- Joins a robot's tool adapter to the mount of an ultrasonic stack, round its converter.
- Datum: robot flange, z = 0, tool axis; z points to the tool.
- Adapter: seat at z = 8, spigot 72 x 2 mm, M5 threads on a 105 mm circle at ±25° from the x axis, both sides. Lead plugs, 12 mm, pass at x = ±52.
- Mount: seat at z = 146, spigot 72 x 3 mm, M4 screws on an 80 mm circle at ±20° from x, 3 mm locating pin at x = 40.
- Converter: 56 mm across, z = 11 to 131. Lead and air enter from the side at z = 60 and 85; it needs cooling air.
- Stay within y = ±47 (forearm) and a 125 mm circle.
- 51 N m bending, 23 N m twist. Wash water must run out.
- 25 a year.

Two seats that share one axis make this a turned part, from aluminium 6061-T6 bar to spare the robot's payload.

A tube 90 mm outside and 72 inside leaves 8 mm of air round the converter and stays within the forearm's limit. The 120 mm flange would not, so it has flats at y = ±46. Two notches in it let the lead plugs pass.

Windows of 62 x 100 mm on both y sides admit the lead and air, and let water and warm air out. The two pillars left have a section modulus of about 8,000 mm³ in their weaker direction: 51,000 / 8,000 = 6 MPa.

At the lower end a recess centres the mount, and four M4 threads and the pin hole sit in the 9 mm wall. The ledge above it, with a 64 mm bore, is conical on its upper side, so water runs off.

CAD program (build123d, mm):

```python
"""Tool holder."""

import math
from collections import namedtuple
from build123d import *

STOCK = 2.5
CLOCK_D = 3
ADAPTER_D = 120
ADAPTER_T = 10
HOLDER_D = 90
HOLDER_PCD = 105
HOLDER_SCREW_ANGLE = 25
HOLDER_WINDOW = (62, 100)
CLAMP_PCD = 80
HOLDER_END, HOLDER_BORE, WINDOW_Z, MOUNT_BORE, MOUNT_SPIGOT, MOUNT_SCREW_ANGLE = 146, 72, 72, 64, 3, 20
HOLDER_FLAT = 46
FITTING_PCD = 104
FITTING_M = 12
PITCH = {2.5: 0.45, 3: 0.5, 4: 0.7, 5: 0.8, 6: 1, 8: 1.25, 10: 1.5, 12: 1.75, 16: 2}
UP, DOWN = (Align.CENTER, Align.CENTER, Align.MIN), (Align.CENTER, Align.CENTER, Align.MAX)
CUT = Mode.SUBTRACT
PX = (1, 0, 0)
PY = (0, 1, 0)
NY = (0, -1, 0)
PZ = (0, 0, 1)


def sin(a):
    return math.sin(math.radians(a))


def cos(a):
    return math.cos(math.radians(a))


def circle(d, n, start=0):
    return [(d / 2 * cos(start + k * 360 / n), d / 2 * sin(start + k * 360 / n)) for k in range(n)]


def corners(w, h, x=0, y=0):
    return [(x + a * w / 2, y + b * h / 2) for a in (-1, 1) for b in (-1, 1)]


def facet(origin, normal, across=None):
    """A plane that looks along the normal; its x is the piece's x, or z on faces that look along x."""
    return Plane(origin, x_dir=across or (PZ if abs(normal[0]) > 0.9 else PX), z_dir=normal)


def level(z, way=1):
    return facet((0, 0, z), (0, 0, way))


Cut = namedtuple("Cut", "kind plane spots d depth through head cored fit pitch", defaults=(False, None, 0, False, None))


def pocketing(plane, spot, size, depth, through=False):
    """size: width, height and corner radius."""
    return Cut("pocket", plane, [spot], size, depth, through)


def drilling(plane, spots, d, depth, head=None, through=True):
    return Cut("drill", plane, spots, d, depth, through, head)


def tapping(plane, spots, m, depth, through=False, pitch=None):
    return Cut("tap", plane, spots, m, depth, through, pitch=pitch or PITCH[m])


def pilot_hole(cut):
    """Diameter and depth of the hole that is drilled ahead of a tap or reamer."""
    if cut.kind == "tap":
        return round(round((cut.d - cut.pitch) * 10 + 0.01) / 10, 1), cut.depth + 3 * cut.pitch
    return round(cut.d - 0.2, 1), cut.depth + 1


def machine(cuts):
    for cut in cuts:
        def at(z):
            return Locations(*[cut.plane.location * Pos(x, y, z) for x, y in cut.spots])
        with at(0):
            if cut.kind == "face" and isinstance(cut.d, tuple):
                Box(*cut.d, 2 * STOCK, align=UP, mode=CUT)
            elif cut.kind == "face":
                Cylinder(cut.d / 2, 2 * STOCK, align=UP, mode=CUT)
            elif cut.kind not in ("pocket", "groove"):
                Cylinder(cut.d / 2, cut.depth, align=DOWN, mode=CUT)
            if cut.head:
                Cylinder(cut.head[0] / 2, cut.head[1], align=DOWN, mode=CUT)
            if cut.fit:
                Cone(cut.d / 2, cut.d / 2 + 0.5, 0.5, align=DOWN, mode=CUT)  # lead-in
        if cut.kind == "pocket":
            with BuildSketch(cut.plane) as outline, Locations(*cut.spots):
                RectangleRounded(*cut.d)
            extrude(outline.sketch, amount=cut.depth, dir=-cut.plane.z_dir, mode=CUT)
        if cut.kind == "groove":
            turn([(cut.cored / 2, 0), (cut.cored / 2, -cut.depth), (cut.d / 2, -cut.depth), (cut.d / 2, 0)], cut.plane, CUT)
        if cut.kind == "drill" and not cut.through:
            with at(-cut.depth):
                Cone(0, cut.d / 2, 0.3 * cut.d, align=DOWN, mode=CUT)  # drill point
        if cut.kind in ("tap", "ream") and not cut.through:
            d, depth = pilot_hole(cut)
            with at(0):
                Cylinder(d / 2, depth, align=DOWN, mode=CUT)


def broken(profile):
    """A lathe profile of (radius, z), where a third number is a 45 degree chamfer on that corner."""
    points = []
    for before, here, after in zip(profile[-1:] + profile[:-1], profile, profile[1:] + profile[:1]):
        for other in (before, after) if len(here) > 2 else (None,):
            share = here[2] / math.dist(here[:2], other[:2]) if other else 0
            points.append(tuple(round(here[i] + share * ((other or here)[i] - here[i]), 4) for i in (0, 1)))
    return points


def turn(profile, on=Plane.XY, mode=Mode.ADD, blend=0):
    """Revolves a profile about the z axis of a plane. blend rounds the corners of a core that lie below that plane."""
    with BuildSketch(Plane(on.origin, on.x_dir, -on.y_dir)) as half:
        Polygon(*broken(profile), align=None)
        if blend:
            fillet([v for v in half.vertices() if v.X > 0 > v.Y > min(p[1] for p in profile)], blend)
    revolve(half.sketch, Axis(on.origin, on.z_dir), mode=mode)


HOLDER_SCREWS = corners(HOLDER_PCD * cos(HOLDER_SCREW_ANGLE), HOLDER_PCD * sin(HOLDER_SCREW_ANGLE))
HOLDER_TOP = ADAPTER_T - 2
MOUNT_SCREWS = corners(CLAMP_PCD * cos(MOUNT_SCREW_ANGLE), CLAMP_PCD * sin(MOUNT_SCREW_ANGLE))
MOUNT_PIN = circle(CLAMP_PCD, 1)
HOLDER = [(HOLDER_BORE / 2, HOLDER_TOP, 0.5), (ADAPTER_D / 2, HOLDER_TOP, 0.5), (ADAPTER_D / 2, HOLDER_TOP + 6, 0.5), (HOLDER_D / 2, HOLDER_TOP + 6), (HOLDER_D / 2, HOLDER_END, 0.5),
          (HOLDER_BORE / 2, HOLDER_END, 0.5), (HOLDER_BORE / 2, HOLDER_END - MOUNT_SPIGOT - 1), (MOUNT_BORE / 2, HOLDER_END - MOUNT_SPIGOT - 1), (MOUNT_BORE / 2, HOLDER_END - 10), (HOLDER_BORE / 2, HOLDER_END - 14)]
HOLDER_CUTS = [drilling(level(HOLDER_TOP, -1), HOLDER_SCREWS, 5.5, 6), tapping(level(HOLDER_END), MOUNT_SCREWS, 4, 14), drilling(level(HOLDER_END), MOUNT_PIN, CLOCK_D, 7, through=False),
               *[pocketing(level(HOLDER_TOP, -1), (s * (FITTING_PCD / 2 + 3), 0), (FITTING_M + 7, FITTING_M + 2, 6.5), 6, True) for s in (-1, 1)],  # the plugs pass these notches
               *[pocketing(level(HOLDER_TOP, -1), (0, s * (HOLDER_FLAT + 10)), (HOLDER_D + 10, 20, 8.5), 6, True) for s in (-1, 1)],
               *[pocketing(facet((0, way[1] * HOLDER_D / 2, WINDOW_Z), way), (0, 0), (*HOLDER_WINDOW, 9), 28, True) for way in (PY, NY)]]
profile = HOLDER
cuts = HOLDER_CUTS

with BuildPart() as piece:
    turn(profile)
    machine(cuts)

result = piece.part
```
